The base carries an office chair's column on five castors and is needed 30,000 times a year. Measured from the column's axis and the level of the feet, it takes five castor stems, 11 mm in diameter and 22 mm long, from below on a 305 mm radius; a steel ring from z 41 to 77, 54.8 mm outside at its foot and 54 mm at its top, which grips the column's 50 mm tube (tapering 1:20 on diameter, and running on down to z −35); a fixed cover tube of 66.8 mm bore standing at z 95; and a moving cover of 57 mm diameter that dips to z 80. It bears a 140 kg sitter indoors every day, and a single proof load of 11.1 kN down the column.

The proof load puts 11.1 / 5 = 2.2 kN on each castor, 305 mm out, so the legs must be deepest at the hub. They are drawn about 50 mm deep there, and 24 mm just before the foot. Glass-filled nylon, injection moulded, gives the whole star in one shot.

As drawn, the legs are too weak for the proof load. At 100 mm from the axis it bends each by 2.22 kN × 205 mm = 455 N·m. The section there is 45 mm deep, with a modulus of about 3,340 mm³ at its lower edge, which makes about 135 MPa. Nylon with 30% glass breaks at about 110 MPa once it has taken up moisture from the room. Before the mould is made, the legs' underside must come down by 12 mm all the way from hub to foot, and the hoop and ribs with it; that brings the stress below 90 MPa.

The legs are open below so that the core can draw. They have 4 mm walls and zigzag ribs, which their draft thickens from about 2 mm at the lower edge to as much as 3.1 mm under the top. A hoop at 50 mm radius ties them to each other, and radial ribs tie them to the hub.

The steel ring is moulded in. It stands on a ledge with a 49 mm hole, which the column's tube passes, and its wider foot keeps it from pulling out upward. Above the ring a 58.5 mm well takes the moving cover with 0.75 mm a side. A 66 mm spigot centres the fixed one. Each castor socket is a boss tied to the foot's walls by four ribs.

The model, in build123d:

```python
"""Base."""

import math
from build123d import *

BASE_Z = 68
LEGS = 5
STEM_CIRCLE, TIP_REACH, TIP_HALF, TIP_CORNER, CROTCH, LEG_SLOPE = 305, 321, 15.5, 13, 45, 7
LEG_TOP = [(35, 95), (215, 62), (325, 33)]
LEG_UNDER = [(45, 42), (190, 33), (286, 20)]
FOOT_FROM, BASE_WALL, FOOT_WALL, BASE_RIB, HUB_BOTTOM, HUB_TOP = 289, 4, 2.8, 1.8, 38, 95
LEG_RIBS = [52, 88, 124, 160, 194, 226, 256, 288]  # ends of the zigzag ribs
HUB_R, HUB_RIBS = 31, (-36, -23, 0, 23)  # ribs that tie each leg to the hub, in degrees from the leg
HOOP_R, HOOP_WALL = 50, 3.5  # outer wall of the hub, which ties the legs to each other
RING_D, RING_LENGTH, HUB_MOUTH = (54.8, 54), 36, 49  # steel ring moulded into the hub, wider at its foot so that it stays in, and the hole in the ledge under it
STEM_D, STEM_LENGTH = 11, 22  # standard 11 x 22 grip-ring castor stem
TUBE_SEAT = 145
HUB_WELL = 58.5  # takes the upper shroud when the seat is down


def tan(degrees):
    return math.tan(math.radians(degrees))


def polar(length, degrees):
    return Vector(length, 0).rotate(Axis.Z, degrees)


def oblong(width, length, radius=0, at=(0, 0)):
    return [(at[0] + i * width / 2, at[1] + j * length / 2, radius) for i, j in ((1, -1), (1, 1), (-1, 1), (-1, -1))]


def edges_of(corners, inset=0):
    """Lines and arcs round anticlockwise corners (x, y, radius), set in by inset."""
    runs = []
    for before, (x, y, radius), after in zip([corners[-1], *corners], corners, [*corners[1:], corners[0]]):
        into, out = Vector(x - before[0], y - before[1]).normalized(), Vector(after[0] - x, after[1] - y).normalized()
        turn = math.atan2(into.cross(out).Z, into.dot(out))
        corner = Vector(x, y) + Vector(0, 0, 1).cross(into + out) * (inset / (1 + into.dot(out)))
        reach = (radius - inset * math.copysign(1, turn)) * abs(math.tan(turn / 2)) if radius else 0
        runs.append((corner - into * reach, into, corner + out * reach, radius))
    edges = []
    for (start, into, end, radius), following in zip(runs, [*runs[1:], runs[0]]):
        edges += [Edge.make_tangent_arc(start, into, end)] if radius else []
        edges.append(Edge.make_line(end, following[0]))
    return edges


def outline(corners, inset=0):
    return Face(Wire(edges_of(corners, inset)))


def drafted(corners, start, end, draft=0, inset=0, plane=Plane.XY):
    """An outline extruded from start to end along the plane's normal, narrowing by the draft."""
    wires = [Wire(edges_of(corners, inset + abs(z - start) * tan(draft))).moved(Location(plane.offset(z))) for z in (start, end)]
    return Solid.make_loft(wires, ruled=True)


def turned(points):
    """A profile of (radius, z) or (radius, z, corner radius), revolved about z."""
    return Solid.revolve(Plane.XZ * outline([(*p, 0)[:3] for p in points]), 360, Axis.Z)


def leg_band(drop=0, lift=0):
    """The ring that the legs are cut from: under their arched top, over their underside and feet."""
    with BuildPart() as band:
        with BuildSketch(Plane.XZ):
            with BuildLine():
                top, under = [(r, z - drop) for r, z in LEG_TOP], [(r, z + lift) for r, z in LEG_UNDER]
                ThreePointArc(*top)
                Polyline(top[0], (0, top[0][1]), (0, under[0][1]), under[0])
                ThreePointArc(*under)
                Polyline(under[2], (FOOT_FROM, lift), (top[2][0], lift), top[2])
            make_face()
        revolve(axis=Axis.Z)
    return band.part


def star(reach, corner):
    half = leg_half(reach)
    leg = [(polar(CROTCH, -180 / LEGS), 14), (Vector(reach, -half), corner), (Vector(reach, half), corner)]
    return [(*tuple(p.rotate(Axis.Z, (k + 0.5) * 360 / LEGS))[:2], r) for k in range(LEGS) for p, r in leg]


def leg_half(reach):
    root = polar(CROTCH, 180 / LEGS)
    return root.Y + (TIP_HALF - root.Y) * (reach - root.X) / (TIP_REACH - root.X)


def leg_room(wall):
    return drafted(star(STEM_CIRCLE, 0), 0, HUB_TOP - 1, LEG_SLOPE, wall) & leg_band(wall, -5) & Solid.make_cone(FOOT_FROM + 0.2, FOOT_FROM - 1, HUB_TOP)


def foot_room(wall):
    return (drafted(star(TIP_REACH, TIP_CORNER), 0, 45, LEG_SLOPE, wall) & leg_band(1.3 * wall, -5)) - Solid.make_cone(FOOT_FROM + wall, FOOT_FROM + wall + 0.5, 45)


LEG_PLACES = [Rot(0, 0, (k + 0.5) * 360 / LEGS) for k in range(LEGS)]

seat = TUBE_SEAT - BASE_Z
spokes = [Rot(0, 0, angle) * drafted(oblong(24, BASE_RIB, at=(HOOP_R - 12, 0)), HUB_BOTTOM, HUB_TOP, -0.5) for angle in HUB_RIBS]
with BuildPart() as room:  # channels under the legs, less the ribs, the hoop and the hub
    add(leg_room(BASE_WALL))
    ribs = list(spokes)
    for k, (a, b) in enumerate(zip(LEG_RIBS, LEG_RIBS[1:])):
        way = Vector(b - a, (-1) ** k * (leg_half(a) + leg_half(b) - 12))
        ribs.append(Pos((a + b) / 2, 0) * Rot(0, 0, math.degrees(math.atan2(way.Y, way.X))) * drafted(oblong(way.length + 4, BASE_RIB), 15, HUB_TOP, -0.5))
    add([place * rib for place in LEG_PLACES for rib in ribs], mode=Mode.SUBTRACT)
    inner, outer = HOOP_R - HOOP_WALL / 2, HOOP_R + HOOP_WALL / 2
    add(turned([(inner, HUB_BOTTOM), (outer, HUB_BOTTOM), (outer + 0.5, HUB_TOP), (inner - 0.5, HUB_TOP)]), mode=Mode.SUBTRACT)
    add(turned([(0, 30), (HUB_R, 30), (HUB_R + 0.4, seat - 3.6), (32.7, seat - 3.4), (32.9, HUB_TOP), (0, HUB_TOP)]), mode=Mode.SUBTRACT)
with BuildPart() as feet:  # pockets round each castor's socket, less the four ribs that tie it to the walls
    add(foot_room(FOOT_WALL))
    boss = [Solid.make_cone(7.8, 8.25, 45), drafted(oblong(34, BASE_RIB), 0, 45, -0.55), drafted(oblong(BASE_RIB, 34), 0, 45, -0.55)]
    add([place * Pos(STEM_CIRCLE, 0) * part for place in LEG_PLACES for part in boss], mode=Mode.SUBTRACT)
with BuildPart() as base:
    add(drafted(star(TIP_REACH, TIP_CORNER), 0, HUB_TOP + 1, LEG_SLOPE))
    add(leg_band(), mode=Mode.INTERSECT)
    fillet(max(base.faces().filter_by(lambda f: f.normal_at().Z > 0.5), key=lambda f: f.area).outer_wire().edges(), 4)
    add([room.part, feet.part], mode=Mode.SUBTRACT)
    add(turned([(0, HUB_BOTTOM), (HUB_R, HUB_BOTTOM), (HUB_R + 0.1, HUB_BOTTOM + 6), (0, HUB_BOTTOM + 6)]))  # foot of the hub
    slope = Solid.make_cone(HUB_R, CROTCH + 1, 4.5, Plane.XY.offset(HUB_BOTTOM))
    add([place * (spoke & slope) for place in LEG_PLACES for spoke in spokes])  # its ribs run down to that foot
    add(turned([(0, HUB_TOP - 1), (33.05, HUB_TOP - 1), (32.95, HUB_TOP + 6, 0.5), (0, HUB_TOP + 6)]))  # spigot for the shroud
    ledge, (low, high) = seat - RING_LENGTH, (d / 2 for d in RING_D)
    add(turned([(0, 30), (HUB_MOUTH / 2, 30), (HUB_MOUTH / 2, ledge), (low, ledge), (high, seat), (HUB_WELL / 2, seat), (HUB_WELL / 2 + 0.4, 110), (0, 110)]), mode=Mode.SUBTRACT)
    socket = turned([(0, 0), (STEM_D / 2 + 0.5, 0), (STEM_D / 2, 0.8), (STEM_D / 2, STEM_LENGTH + 1), (STEM_D / 2 - 0.2, 35), (0, 35)])
    add([place * Pos(STEM_CIRCLE, 0) * socket for place in LEG_PLACES], mode=Mode.SUBTRACT)

result = base.part
```
